- Screws a spray head onto a 24/410 bottle and turns freely on the head. Heights are from its bottom edge.
- Thread: right-hand, 3.175 mm pitch. Standard closure: root 24.0 to 24.2 mm, crest 22.0 to 22.2. Neck threads measure 23.5 to 24.0 mm outside.
- The pump's flange, 21.8 mm across, has its top at 18.0; the collar pulls it down. A 22 mm gasket lies beneath, from 15.2 to 16.7.
- A snap band on the head, 16.6 mm across, passes through the collar and needs 0.4 mm of room all round to open.
- The head's cap, 21.8 mm across, starts at 21.3 and keeps the collar on.
- Tightened to 2 N m, about 400 N of pull.
- Moulds here pull straight; no core can be unscrewed.
- 5 million a year, for bathrooms.

A straight-pull mould decides the thread. The collar is PP, which stretches enough for a stripper ring to push it off the core, but only with a shallow thread. So the thread is 0.72 mm deep with 30° flanks and runs for two turns.

Its crest is 22.55 to 22.7 mm and misses the standard's 22.2. On the smallest neck the overlap is still about 0.4 mm a side, and a 410 neck has only 1.5 turns of thread to bear on: 400 N / (0.42 × π × 23 × 1.5 turns) = 9 MPa. This needs a torque test, and an unscrewing core would allow a full thread.

The bore narrows from 24.3 mm at the rim to 23.9 under the roof, as draft. The wall is 1.8 mm at the rim. The roof starts at 18.0, on the flange, and is 3 mm thick, so it may sink. Its 17.6 mm hole leaves the snap band 0.5 mm of room. The collar ends at 21.0, 0.3 mm below the cap.

The part in FreeCAD (millimetres):

```python
"""Collar."""

import math
import FreeCAD as App
import Part
from FreeCAD import Vector

RIM_Z, COLLAR_H, COLLAR_R, COLLAR_TOP_R, COLLAR_ROUND = 24, 21, 13.95, 13.65, 2.2
COLLAR_HOLE_R, MOUTH_R, ROOF_R = 8.8, 12.16, 11.93  # the bore is 24 across at the neck's thread
CREST_W, FLANK, PITCH, TURNS, THREAD_Z = 0.8, 30, 3.175, 2, 6.6
THREAD_DEPTH = 0.72  # as deep as PP strips off a core; one that is unscrewed has 1.0
GASKET_Z = RIM_Z + 15.2
GASKET_T = 1.5
FLANGE_Z = GASKET_Z + GASKET_T
FLANGE_T = 1.3


def section(*points):
    """A closed profile in the XZ plane through (r, z) points."""
    return Part.makePolygon([Vector(r, 0, z) for r, z in points + points[:1]])


def rims(shape, radius, z):
    """The circular edges of that radius at that height."""
    circles = [e for e in shape.Edges if isinstance(e.Curve, Part.Circle)]
    return [e for e in circles if abs(e.Curve.Radius - radius) + abs(e.Curve.Center.z - z) < 0.01]


roof_z, depth = FLANGE_Z + FLANGE_T - RIM_Z, THREAD_DEPTH + 0.1
lean, base = (ROOF_R - MOUTH_R) / roof_z, CREST_W / 2 + depth * math.tan(math.radians(FLANK))
draft = math.atan(lean)
profile = section((MOUTH_R, 0), (COLLAR_R, 0), (COLLAR_TOP_R, COLLAR_H), (COLLAR_HOLE_R, COLLAR_H), (COLLAR_HOLE_R + 0.05, roof_z), (ROOF_R, roof_z))
collar = Part.Face(profile).revolve(Vector(0, 0, 0), Vector(0, 0, 1), 360)
collar = collar.makeFillet(COLLAR_ROUND, rims(collar, COLLAR_TOP_R, COLLAR_H))
collar = collar.makeFillet(0.7, rims(collar, ROOF_R, roof_z))
collar = collar.makeFillet(0.3, rims(collar, COLLAR_R, 0))
collar = collar.rotated(Vector(0, 0, 0), Vector(0, 0, 1), 180)  # keeps the bore's seam away from the thread's ends

# the thread follows the bore's draft, widening from its top end down to the mouth
z = THREAD_Z + TURNS * PITCH
r = MOUTH_R + lean * z - THREAD_DEPTH
ridge = section((r + depth, z - base), (r + depth, z + base), (r, z + CREST_W / 2), (r + 0.05, z - CREST_W / 2))
helix = Part.makeLongHelix(PITCH, TURNS * PITCH, r, math.degrees(-draft))
helix.Placement = App.Placement(Vector(0, 0, z), App.Rotation(Vector(1, 0, 0), 180))
collar = collar.fuse(helix.makePipeShell([ridge], True, True))

result = collar
Part.show(result)
```
